- When power fails, a pin rises beside a motor shaft and must catch this piece, which then slips on the shaft and brakes it.
- Shaft: Ø25, turning at up to 3,030 rpm; it drives the joint through 101:1.
- From rest, the joint may turn no more than 1° before the catch.
- Friction linings Ø35 × Ø25.3 grip it from both sides and slip at up to 5.4 N m.
- Pin: axis 28.5 mm from the shaft's; stem Ø5, head Ø11 × 2.8 mm.
- Heights above the housing floor: the head's top is at 3.0 mm when powered and 5.5 mm when released. The piece must clear the first and be caught by the second.
- It is stopped dead from full speed, so its inertia matters.
- 4,500 a year.

One degree at the joint is 101° at the shaft. Four arms, 90° apart, meet that; three, at 120°, do not. More arms would catch sooner than needed and add inertia.

The arms reach R25.5, which leaves 0.5 mm to the pin's stem and lets the head overlap them by 2.5 mm. The piece is 1.52 mm thick and lies between 3.6 and 5.1 mm above the floor, so the raised head covers its whole edge.

To keep it light, the ring is no wider than the linings, and each arm narrows from about 6.6 mm at the ring to 3 mm at the tip. The slip torque presses on a tip with 5.4 N m / 22 mm = 245 N, which bends the root with about 160 MPa. The blow comes on top, so I take spring steel, laser cut, with R2 at the roots. The Ø25.3 bore turns freely on the shaft.

The model, in build123d:

```python
"""Arm brake star. Its underside is z = 0 here, and lies 3.6 mm above the housing floor."""

from types import SimpleNamespace as Sizes
from build123d import *

BEARINGS = {6801: (12, 21, 5), 6803: (17, 26, 5), 6805: (25, 37, 7)}
BEARING_FLANGE = (1, 1.1)  # of the F series: beyond the ring, thick
RING_T = 0.8
RING_SUNK = 1
POST_LOW = 16
POST_BOARD = 8
PLATE_T = 3.04
BOARD_T = 1.6
GUIDE_T = 1.52
PLATE_TOP = POST_LOW + PLATE_T
BOARD_Z = PLATE_TOP + POST_BOARD
SUPPORT_Z = POST_LOW - BEARING_FLANGE[1]
STAR_Z = 3.6
STAR_T = 1.52
STAR_ARMS = 4
STAR_ROOT = 7
STAR_TIP = 3
WASHER_T = 1.21
STAR_PLAY, LINING_T = 0.3, 0.5
CONE_FITTED = 0.4
PRELOAD_GAP = 1
DISC_Z = 8.4
DISC_H = 3.8
DISC_T = 0.8
BRAKE_STEM = 5
BRAKE_FLOOR = 0.9
GREASE_GAP = 0.8
GREASE_WEB = 1.2
GEAR_SPIGOT = 2
ARM_SET = dict(
    kit="Arm", bearing=6805, tube_bearing=6803, shaft_seat=28, collar=32, seal_d=42, shaft_bore=20, tube_d=19.05, tube_bore=14,
    clip=(1.2, 23.9, 3), tab=1.4, star_ring=17.5, brake_r=28.5, magnet_d=39, way_r=40, guide_r=16,
    cone_d=40, cone_bore=25.4, front_seal=(24, 32, 4), tube_bond=5)
HUB_WEB, HUB_LIP, CAM_H = 12, 1.5, 14


def joint_size(**given):
    """A joint stands on its output face at z = 0, with its lid toward +z and its port toward +x."""
    s = Sizes(**given)
    s.journal, s.bearing_d, s.bearing_w = BEARINGS[s.bearing]
    s.tube_seat = BEARINGS[s.tube_bearing][0]
    s.step_r = s.r - RING_SUNK - RING_T
    s.front_z = s.gear_z + GEAR_SPIGOT - s.bearing_w
    s.seal_z = s.front_z - PRELOAD_GAP - s.front_seal[2]
    s.nose_z = s.seal_z + 0.5
    s.tube_z = s.seal_z - s.tube_bond
    s.cam_z = s.gear_z + GEAR_SPIGOT + 1
    s.seat_z = s.gear_z + s.gear_h
    s.stack_z = s.seat_z + GREASE_GAP + GREASE_WEB + 1 + s.winding
    s.hub_z = s.stack_z - 2 - HUB_LIP
    s.wall_z = s.stack_z + s.stack + s.winding + 1
    s.floor = s.wall_z + s.bearing_w + 1.5
    s.lead_r = (s.stator_d / 2 - s.stator_rim + s.stator_bore / 2) / 2
    s.reader_r = s.magnet_d / 2 + 0.3
    s.lining_z = (s.floor + STAR_Z - LINING_T, s.floor + STAR_Z + STAR_T)
    s.washer_z = (s.lining_z[0] - WASHER_T, s.lining_z[1] + LINING_T)
    s.cone_z = s.washer_z[0] - CONE_FITTED - s.cone.t
    s.clip_z = s.washer_z[1] + WASHER_T
    s.bearing_clip_z = s.wall_z + s.bearing_w
    s.spacer_z = s.bearing_clip_z + s.clip[0]
    s.star_r = s.brake_r - BRAKE_STEM / 2 - 0.5
    s.brake_hole = s.floor - s.wall_z - BRAKE_FLOOR
    s.magnet_z = SUPPORT_Z + BEARINGS[s.tube_bearing][2]
    s.shaft_end = s.floor + DISC_Z + DISC_H - DISC_T
    s.key_z = (s.cam_z + CAM_H / 2, s.hub_z + HUB_WEB / 2)
    s.guide_z = BOARD_Z + BOARD_T + s.guide_post
    s.guide_top = s.floor + s.guide_z + GUIDE_T
    return s


LARGE = joint_size(
    name="Large", r=75, port_z=89.3, port_x=86.7, crotch=3, lip=4.3, flange=5, mouth=11, land=0.8,
    rim_z=141.5, slant=18, top=180.5, fall=8, vault=1, crown=(18, 8, 8), lean=3, posts=(0, 72, 144, 216, 288), post_r=64,
    bolt=6, bolt_length=16, bolt_r=66, keyhole=12.2, pilot_r=59, hub_r=53.5, groove_root=2, channel=(-20, 18),
    gear=32, gear_d=142, gear_z=12, gear_h=42, race_h=26, spline_d=110, gear_grams=(1130, 290, 1390, 290, 12),
    gear_bolt=5, gear_bolt_length=35, gear_bolt_r=66, out_count=12, out_r=48.75, out_length=16, out_seat=4,
    stator_d=115, stator_bore=87, stator_rim=2.8, stack=25, winding=6.5, rotor_bore=72, slots=24,
    motor="4.3 N m at 19 A, 48 V, 2500 rpm unloaded", motor_grams=(549, 370, 367), rated=281, peak=330, speed=120,
    cone=Sizes(t=0.8, free=1.8, newtons=445, grams=4.7), gear_pilot=83, o_ring=(85, 1.5), tie_at=-30, wires_at=-25,
    dowels=(36, 190), lead_notch=(-35, -55, 16), guide_post=16, lid_posts=(18, 15, 15, 15, 15), cord=3.3,
    plate_r=57, brake_at=108, lead_at=238, lead_way=10, bridge=(-38, 7), sink=(-38, 8), amps=19, gauge=12, loop=61,
    bulk_at=((-53, 26), (-40, 26), (-27, 31), (-33, 45), (-4, 57)),
    sockets=dict(J1=(44, -24, 90), J2=(28, 24, 0), J3=(45, -11, 90), J4=(33, 11, 0), J5=(-35, -11.5, 180), J6=(-15, 47, 0), J7=(-2, -21, 0), J8=(-2, -29, 0),
                 J9=(-17, -50, 0)),
    **ARM_SET)
s = LARGE

with BuildPart() as star:
    with BuildSketch() as outline:
        root = s.star_ring - 1
        with PolarLocations(0, STAR_ARMS, 45):
            Polygon((root, -STAR_ROOT / 2), (s.star_r, -STAR_TIP / 2), (s.star_r, STAR_TIP / 2), (root, STAR_ROOT / 2), align=None)
        Circle(s.star_ring)
        fillet([v for v in outline.vertices() if Vector(v).length > s.star_r], 0.5)
        fillet([v for v in outline.vertices() if abs(Vector(v).length - s.star_ring) < 0.01 and abs(v.Y) > 0.01], 2)
        Circle((s.journal + STAR_PLAY) / 2, mode=Mode.SUBTRACT)
    extrude(amount=STAR_T)

result = star.part
```
